Cover for the left half of a robot's forearm; each arm has one. It must come off sideways to bare a circuit board.

Datum: the elbow axis and the forearm's centre line.

- Fixing: a bulkhead 151 mm ahead, with M4 threads in its top and bottom faces, 35 mm above and below the centre line and 13 mm left of it.
- The other half meets it on the middle plane.
- Inside: a board 80 × 38 mm, centred 102 mm ahead, its face 32 mm out. The wrist's drive, about 202 mm ahead, sweeps a 42 mm radius while rolling 35° either way.
- Wrist axis: 250 mm ahead. A motor up to 47 mm across hangs from 22 to 87 mm below it, pitches 25° and rolls 35° either way. Five hoses loop beside it.
- The elbow's own cover reaches 43 mm ahead, and the forearm swings 40° down and 20° up.
- Indoors, light knocks; four a year.

The shell needs inward pads, two slanted ends and a notch, and only four are made a year. It is sintered in PA12 with a 2.5 mm nominal wall, then filled and painted.

Its half width runs from 47.5 to 50 mm, which makes room for the board and the rolling wrist drive. Two pads reach in to the bulkhead's top and bottom. Flat screw seats 42 mm from the centre line leave 7 mm under each M4 head.

At the wrist the cuff slants by 17°. Its lower corner sweeps back at 45°, and the underside is notched to 25 mm from the middle, so that the hanging motor and the hoses can move. At the elbow an arc is cut away, up to 76 mm ahead, to clear the elbow cover as the arm bends. This leaves the board's rear end, which lies 62 mm ahead, uncovered by up to 14 mm, which is a miss. The upper two points of `FOREARM_HEM` must move 16 mm toward the elbow, to (-58, 42) and (-55, -8). The arc then reaches only 59 mm ahead and covers the board. It stays 55 mm from the elbow axis, and the elbow cover reaches about 45 mm from it, so the arm still bends freely.

The seam edge stops 0.15 mm short of the middle plane. With no tie to the other half, this one lifts off after two screws.

CAD program (build123d, mm):

```python
"""Forearm shell left."""

import math
from bisect import bisect
from itertools import accumulate
from build123d import *

CLEAR = {2.5: 2.9, 3: 3.4, 4: 4.5, 5: 5.5, 6: 6.6, 8: 9, 10: 11}
LEFT = (0, -1, 0)
BULKHEAD_X = -140
BULKHEAD_T = 22
BULKHEAD_REACH = 35
BULKHEAD_MID = BULKHEAD_X - BULKHEAD_T / 2
SHELL_SCREW_Y = 13
PRINTED = 2.5
SEAM_GAP = 0.3
FOREARM_SHELL = [(-250, -51, 51, -45, 55, 2.4, 4), (-200, -49, 49, -43, 48, 2.4, 2), (-150, -48, 48, -42, 43, 2.5, 0), (-90, -47.5, 47.5, -46, 37, 2.7, -3), (-28, -47.5, 47.5, -50, 33, 2.7, -6)]
CUFF, CUFF_SLANT = -227, 17
CUFF_RELIEF_Z, CUFF_RELIEF_SLANT = -9, 45  # its lower corners sweep back, and the yaw motor passes them with the wrist pitched and rolled
FOREARM_HEM = [(-74, 42), (-71, -8), (-35, -54)]  # an arc, seen from the side
ON_BASE, HANGING = (Align.CENTER, Align.CENTER, Align.MIN), (Align.CENTER, Align.CENTER, Align.MAX)


def sin(degrees):
    return math.sin(math.radians(degrees))


def cos(degrees):
    return math.cos(math.radians(degrees))


def facing(point, out):
    return Plane(point, z_dir=out).location


def block(x0, x1, y0, y1, z0, z1, mode=Mode.ADD):
    with Locations(((x0 + x1) / 2, (y0 + y1) / 2, (z0 + z1) / 2)):
        Box(abs(x1 - x0), abs(y1 - y0), abs(z1 - z0), mode=mode)


def boss(points, out, d, high):
    with Locations(*(facing(p, out) for p in points)):
        Cylinder(d / 2, high, align=ON_BASE)


def bore(points, out, d, depth, lead=0.0):
    with Locations(*(facing(p, out) for p in points)):
        Cylinder(d / 2, depth, align=HANGING, mode=Mode.SUBTRACT)
        if lead:
            Cone(d / 2, d / 2 + lead, lead, align=HANGING, mode=Mode.SUBTRACT)


def arch(power, count=12):
    """Half a superellipse from (1, 0) over (0, 1) to (-1, 0) at even steps; 2 is an ellipse, 3 is full."""
    fine = [(math.copysign(abs(cos(t)) ** (2 / power), cos(t)), abs(sin(t)) ** (2 / power)) for t in (k * 0.45 for k in range(401))]
    run = [0, *accumulate(math.dist(a, b) for a, b in zip(fine, fine[1:]))]
    spots = [(bisect(run, s := run[-1] * k / count) - 1, s) for k in range(1, count)]
    between = lambda i, t: tuple(a + (b - a) * t for a, b in zip(fine[i], fine[i + 1]))
    return [(1, 0), *(between(i, (s - run[i]) / (run[i + 1] - run[i])) for i, s in spots), (-1, 0)]


def even(rows, count):
    """Rows at even steps, on curves that pass through the given ones and never overshoot them."""
    steps = [math.hypot(b[0] - a[0], max(abs(v - u) for u, v in zip(a[1:5], b[1:5]))) for a, b in zip(rows, rows[1:])]
    rates = [[(v - u) / h for u, v in zip(a, b)] for a, b, h in zip(rows, rows[1:], steps)]
    slopes = [rates[0], *([2 * p * q / (p + q) if p * q > 0 else 0 for p, q in zip(a, b)] for a, b in zip(rates, rates[1:])), rates[-1]]
    out = []
    for i in range(count):
        s, k = i * sum(steps) / (count - 1), 0
        while k < len(steps) - 1 and s > steps[k]:
            s, k = s - steps[k], k + 1
        t, h = s / steps[k], steps[k]
        out.append([(1 + 2 * t) * (1 - t) ** 2 * a + t * (1 - t) ** 2 * h * p + t * t * (3 - 2 * t) * b + t * t * (t - 1) * h * q
                    for a, b, p, q in zip(rows[k], rows[k + 1], slopes[k], slopes[k + 1])])
    return out


def inset(rows, wall):
    """The rows of the room inside a wall: each moves along the normal of the body's outline."""
    out = []
    for k, row in enumerate(rows):
        a, b = rows[max(k - 1, 0)], rows[min(k + 1, len(rows) - 1)]
        slant = math.atan2(b[2] - b[1] + b[4] - b[3] - (a[2] - a[1] + a[4] - a[3]), 4 * (b[0] - a[0]))
        out.append((row[0] + wall * math.sin(slant), *(row[i] + wall * math.cos(slant) * (1 if i % 2 else -1) for i in range(1, 5)), *row[5:]))
    return out


def ring_through(points):
    """A smooth closed wire through evenly spread points."""
    slope = lambda k: ((points[k + 1] - points[k - 1]) * 8 - points[k + 2] + points[k - 2]) / 12
    return Wire([Edge.make_spline(points, [slope(0), slope(-1)], periodic=True, parameters=list(range(len(points) + 1)), scale=False)])


def body(rows, wall=0.0, at=Plane.XY, count=12):
    """A smooth solid along the plane's x through rows (x, y0, y1, z0, z1, fullness, widest line); with a wall, the room inside it."""
    sections = []
    for x, y0, y1, z0, z1, power, mid in inset(even(rows, count), wall):
        half = arch(power, 10)
        ring = [(u, (z1 - mid) * v) for u, v in half[:-1]] + [(-u, (z0 - mid) * v) for u, v in half[:-1]]
        points = [Vector(x, (y0 + y1 + u * (y1 - y0)) / 2, mid + v) for u, v in ring[15:] + ring[:15]]
        sections.append(at * ring_through(points))
    return Solid.make_loft(sections)


def beyond(point, out, mode=Mode.SUBTRACT):
    """Cuts away all that lies past a plane."""
    with Locations(facing(point, out)):
        Box(900, 900, 500, align=ON_BASE, mode=mode)


def spot_face(seat, out, size, depth):
    """A flat seat for a button head in a printed cover, and the screw's hole."""
    bore([Vector(seat) + Vector(out) * 12], out, 2 * size + 0.6, 12)
    bore([seat], out, CLEAR[size], depth)


def screw_pad(seat, out, size, depth):
    """A spot face on a low pad, so that the dome head stands out of a sloping cover."""
    boss([seat], -Vector(out), 2 * size + 0.2, 4)
    spot_face(seat, out, size, depth)


SHELL_SEAT = 42


def make_forearm_shell_right():
    """Half of a forearm's shell; it comes off sideways, and bares a board and the wrist's drive."""
    with BuildPart() as room:
        add(body(FOREARM_SHELL, PRINTED, count=7))
        for s in (-1, 1):
            block(BULKHEAD_MID - 7, BULKHEAD_MID + 7, -20, 20, s * (BULKHEAD_REACH + 0.05), s * 60, Mode.SUBTRACT)
    with BuildPart() as shell:
        add(body(FOREARM_SHELL, count=7))
        beyond((CUFF, 0, 0), (-cos(CUFF_SLANT), 0, -sin(CUFF_SLANT)))
        with BuildSketch(Plane.XZ) as scoop:
            with BuildLine():
                ThreePointArc(*FOREARM_HEM)
                Polyline(FOREARM_HEM[0], (0, FOREARM_HEM[0][1]), (0, FOREARM_HEM[-1][1]), FOREARM_HEM[-1])
            make_face()
        extrude(scoop.sketch, 60, both=True, mode=Mode.SUBTRACT)
        add(room.part, mode=Mode.SUBTRACT)
        with BuildSketch(Plane.XY.offset(-25)):  # notch for the yaw motor and the hoses
            with Locations((CUFF, 0)):
                RectangleRounded(100, 50, 20)
        extrude(amount=-30, mode=Mode.SUBTRACT)
        beyond((CUFF, 0, CUFF_RELIEF_Z), (-cos(CUFF_RELIEF_SLANT), 0, -sin(CUFF_RELIEF_SLANT)))
        beyond((0, SEAM_GAP / 2, 0), LEFT)
        for s in (-1, 1):
            screw_pad((BULKHEAD_MID, SHELL_SCREW_Y, s * SHELL_SEAT), (0, 0, s), 4, 8)
    return shell.part


result = mirror(make_forearm_shell_right(), Plane.XZ)
```
